- 200,000 a year, four to a rack; the customer pushes them in by hand.
- Each one joins a lower and an upper plate and sets their spacing at its corner.
- Datum: the lower socket's rim. The upper socket's rim faces it, 30 mm higher, on the same axis.
- Both sockets: rim at least 9.2 mm across outside; bore 6.5 mm at the mouth, 10 mm long, narrowing 0.6° a side, with a 0.7 mm chamfer. Both bores are open at the far end, and the bench lies 7 mm beyond the lower one.
- Push home: 50 N at most, no tools. No rocking afterwards.
- Hold: 5 N of pull when a full rack is lifted by its top.
- Side load: 12.5 N, a quarter of a 50 N knock.
- Water must drain through the sockets. Cleaned with ethanol and bleach; steamed at 121 °C, pulled out of the plates.

Two equal ends mean the customer cannot fit it wrongly. The section is a cross of four 2.4 mm ribs, 9 mm across: it cools far faster than a solid bar, and its flutes drain the sockets. Moulded in polypropylene, it lies in the parting plane and draws without slides.

Shoulders 30 mm apart land on the rims. The pegs are 13 mm long, so their full section passes the bore's end before the nose narrows to 4.8 mm. That nose finds the 7.9 mm mouth from 1.5 mm aside.

The peg follows the bore's taper with 0.15 mm of play. Small crush ribs, 0.1 mm tight on the diameter, do the gripping: 8 × 0.3 × 1 mm × 50 MPa × 0.3 = 36 N. Set 2 and 9 mm from the shoulder, they stop rocking. Grip may relax to about 10 N, still to be tested.

The side load bends the peg's root with 12.5 × 15 = 188 N·mm, about 12 MPa before the notch effect. A 0.7 mm radius there fits inside the socket's chamfer.

CAD program (CadQuery, mm):

```python
"""Post. A cross of four ribs along x, stepped down to a ribbed peg at each end; either end may go down.

The origin is midway between the shoulders, 15 mm above the lower socket's rim; x points up in the rack.
"""

import cadquery as cq
from math import radians, tan

DRAFT = 1  # degrees
SOCKET_BORE = 6.5  # at the end where the peg enters
BORE_DRAFT = 0.6  # degrees; the peg tapers with it
POST = 9
POST_LENGTH = 30  # from shoulder to shoulder
RIB = 2.4
RIB_ROOT = 0.5
PEG_LENGTH = 13
PEG_PLAY = 0.15  # on the diameter, beside the crush ribs
PEG_ROOT = 0.7  # radius at the shoulder; it lies in the socket's lead-in
NOSE, NOSE_LENGTH = 4.8, 1.5
INTERFERENCE = 0.1  # on the diameter, over the crush ribs; a peg goes home with about 40 N
CRUSH_WIDTH, CRUSH_LENGTH = 0.3, 1  # the crest of a crush rib
CRUSH_RAMP = 0.5  # long, at each end of the crest
CRUSH_PLACES = (2, 9)  # from the shoulder: a set at each end of the bore keeps the post from rocking


def bore(depth):
    """The radius of a socket's bore, so far from its mouth."""
    return SOCKET_BORE / 2 - depth * tan(radians(BORE_DRAFT))


shoulder = POST_LENGTH / 2
end = shoulder + PEG_LENGTH


def on_peg(depth, oversize):
    return shoulder + depth, bore(depth) + oversize / 2


# Each of a peg's four ribs carries two short crush ribs, which grip the bore
crush_ribs = cq.Workplane("XY")
for place in CRUSH_PLACES:
    near, far = place - CRUSH_LENGTH / 2, place + CRUSH_LENGTH / 2
    crush_ribs = (
        crush_ribs.polyline([
            (shoulder + place, 0), on_peg(far + CRUSH_RAMP, -PEG_PLAY), on_peg(far, INTERFERENCE),
            on_peg(near, INTERFERENCE), on_peg(near - CRUSH_RAMP, -PEG_PLAY),
        ])
        .close()
        .revolve(360, (0, 0, 0), (1, 0, 0))
    )
crush_ribs = crush_ribs.intersect(
    cq.Workplane("XY")
    .box(end, CRUSH_WIDTH, POST, centered=(False, True, True))
    .union(cq.Workplane("XY").box(end, POST, CRUSH_WIDTH, centered=(False, True, True)))
)

# Two opposite ribs, then the cross
tip = RIB / 2 - POST * tan(radians(DRAFT))
ribs = (
    cq.Workplane("YZ")
    .polyline([(RIB / 2, 0), (tip, POST), (-tip, POST), (-RIB / 2, 0), (-tip, -POST), (tip, -POST)])
    .close()
    .extrude(end)
)
cross = (
    ribs.union(ribs.rotate((0, 0, 0), (1, 0, 0), 90))
    .edges("|X")
    .edges(cq.selectors.BoxSelector((0, -RIB, -RIB), (end, RIB, RIB)))
    .fillet(RIB_ROOT)
)

# One half of the post, mirrored to the other end
post = (
    cq.Workplane("XY")
    .polyline([
        (0, 0), (end, 0), (end, NOSE / 2), on_peg(PEG_LENGTH - NOSE_LENGTH, -PEG_PLAY), on_peg(0, -PEG_PLAY),
        (shoulder, POST / 2), (0, POST / 2),
    ])
    .close()
    .revolve(360, (0, 0, 0), (1, 0, 0))
    .edges("%CIRCLE")
    .edges(cq.selectors.RadiusNthSelector(2))  # the peg's root, at the shoulder
    .fillet(PEG_ROOT)
    .intersect(cross)
    .union(crush_ribs)
    .mirror("YZ", union=True)
)

result = post
```
